A shaft coupling turns at up to 120 rpm in an open channel at the top of a wafer grinder's column, and 40 covers a year must keep fingers, cables and hoses out of it. Measured from the shaft's axis and down from the underside of the motor's plate, the coupling is 55 mm across and ends 72 mm down, a bearing block 88 mm wide reaches 26 mm forward and 134 mm down, and the channel, 110 mm wide, opens 20 mm in front of the axis. A moving arm passes 40 mm in front, its sensor 55 mm to one side, and a fixed stop stands 56 mm to the other; the slide that carries the arm runs 56 mm in front, its top never more than 136 mm down; the plate is 12 mm thick with two 4.5 mm holes, 27 mm forward and 40 mm to either side, and the place is dry but for some oil.

There is little room between what turns and what slides past. The cover's face lies 37 mm before the axis, which leaves 3 mm to the moving arm and, behind 1.5 mm of sheet, 8 mm to the coupling.

It is a shallow pan, 104 mm wide and 142 mm high, with 20 mm flanges on all four sides. The side flanges reach 3 mm into the channel with 3 mm of play on each side, too little for a finger, and pass the sensor by 3 mm. The lower flange lies 6.5 mm below the bearing block and closes the cover there as far as the channel. Beside the block the channel stays open by 11 mm on each side, but the slide's top always stands at least 6 mm above the cover's lower edge: a finger would have to reach down behind the slide, under the flange and up again. The flanges also stiffen the thin sheet.

The upper flange hangs under the motor's plate. It has two 5.4 mm holes for pressed-in M4 nuts, because nobody can hold a loose nut inside once the cover is up.

Galvanised sheet is laser-cut and folded. In this dry place it needs no paint, and 40 a year wouldn't repay a pressing tool.

CAD program (build123d, mm):

```python
"""Coupling guard. The origin is the middle of its front face, 37 before the shaft's axis and 71 under the motor's plate; y points up, z forward."""

from build123d import *

THIN = 1.5
COUPLING_GUARD, COUPLING_GUARD_X, COUPLING_GUARD_SCREWS = (104, 142, 20), -37, [(-27, -40), (-27, 40)]  # the pan's size; its face and its screws, from the shaft's axis
CLINCH_HOLE = 5.4  # M4
DOWN = (Align.CENTER, Align.CENTER, Align.MAX)
PY = (0, 1, 0)
PZ = (0, 0, 1)


def on(points, way=PZ):
    """Places on a face, their z pointing out of it."""
    return [Location(Plane(point, z_dir=way)) for point in points]


def block(xs, ys, zs, mode=Mode.ADD):
    with Locations((sum(xs) / 2, sum(ys) / 2, sum(zs) / 2)):
        Box(*(abs(b - a) for a, b in (xs, ys, zs)), mode=mode)


def across(size, middle=0):
    return (middle - size / 2, middle + size / 2)


def drilled(points, way, diameter, depth, point=False):
    """Holes into the face that looks toward way; a blind one ends in the drill's point."""
    with Locations(*on(points, way)):
        Cylinder(diameter / 2, depth, align=DOWN, mode=Mode.SUBTRACT)
        if point:
            with Locations((0, 0, -depth)):
                Cone(0, diameter / 2, 0.3 * diameter, align=DOWN, mode=Mode.SUBTRACT)


def profile(points, plane=Plane.XZ):
    with BuildSketch(plane) as outline:
        with BuildLine():
            Polyline(*points, close=True)
        make_face()
    return outline.sketch


def folded_section(points, thickness, plane, bend=1):
    """Section of a folded strip along its middle line; bend: the inside radius in thicknesses."""
    line = [Vector(*point) for point in points]
    ways = [(b - a).normalized() for a, b in zip(line, line[1:])]
    sides, radii = {1: [], -1: []}, []
    for point, before, after in zip(line, [ways[0], *ways], [*ways, ways[-1]]):
        shift = Vector(0, 0, 1).cross(before + after) * (thickness / 2 / (1 + before.dot(after)))
        for side, corners in sides.items():
            corners.append(point + shift * side)
            if abs(turn := before.cross(after).Z * side) > 1e-6:
                radii.append((corners[-1], thickness * (bend if turn > 0 else bend + 1)))
    with BuildSketch(plane) as section:
        with BuildLine():
            Polyline(*sides[-1], *sides[1][::-1], close=True)
        make_face()
        for corner, radius in radii:
            fillet(section.vertices().sort_by_distance(corner)[0], radius)
    return section.sketch


def fold(middle, out, length, depth, t, way=-1, grow=0, mitre=False, lip=0):
    """A flange on a sheet that lies between z = 0 and way * t. middle: on its outer face; out: where that face looks.
    grow widens it past the bend to close a corner; lip is a second fold, outward, or inward if it is negative."""
    frame = Plane((*middle, 0), x_dir=out, z_dir=Vector(out).cross(Vector(0, 0, way)))
    line = [(-2 * t - 1, t / 2), (-t / 2, t / 2)] + ([(-t / 2, depth - t / 2), (lip, depth - t / 2)] if lip else [(-t / 2, 2 * t + 1)])
    extrude(folded_section(line, t, frame), length / 2, both=True)
    root, end = length / 2 + grow, depth - 2 * t if lip else depth
    tip = root - (depth - 2 * t - 1) * mitre
    leg = [(-root, 2 * t + 1), (root, 2 * t + 1), (tip, end), (-tip, end)]
    extrude(profile(leg, Plane(frame.origin, x_dir=frame.z_dir, z_dir=-frame.x_dir)), t, dir=-frame.x_dir)


def pan(width, height, depth, t, way=-1, lip=0):
    """A sheet with four flanges that meet corner to corner; lip is on the upper and the lower one."""
    block(across(width - 4 * t), across(height - 4 * t), (0, way * t))
    for side in (-1, 1):
        fold((side * width / 2, 0), (side, 0, 0), height - 4 * t - 1, depth, t, way, grow=t + 0.3)
        fold((0, side * height / 2), (0, side, 0), width - 4 * t - 1, depth, t, way, grow=t + 0.3, lip=lip)


with BuildPart() as guard:  # it hangs under the motor's plate, and shuts the channel down to the bearing block
    pan(*COUPLING_GUARD, THIN)
    drilled([(y, COUPLING_GUARD[1] / 2, COUPLING_GUARD_X - x) for x, y in COUPLING_GUARD_SCREWS], PY, CLINCH_HOLE, THIN)

result = guard.part
```
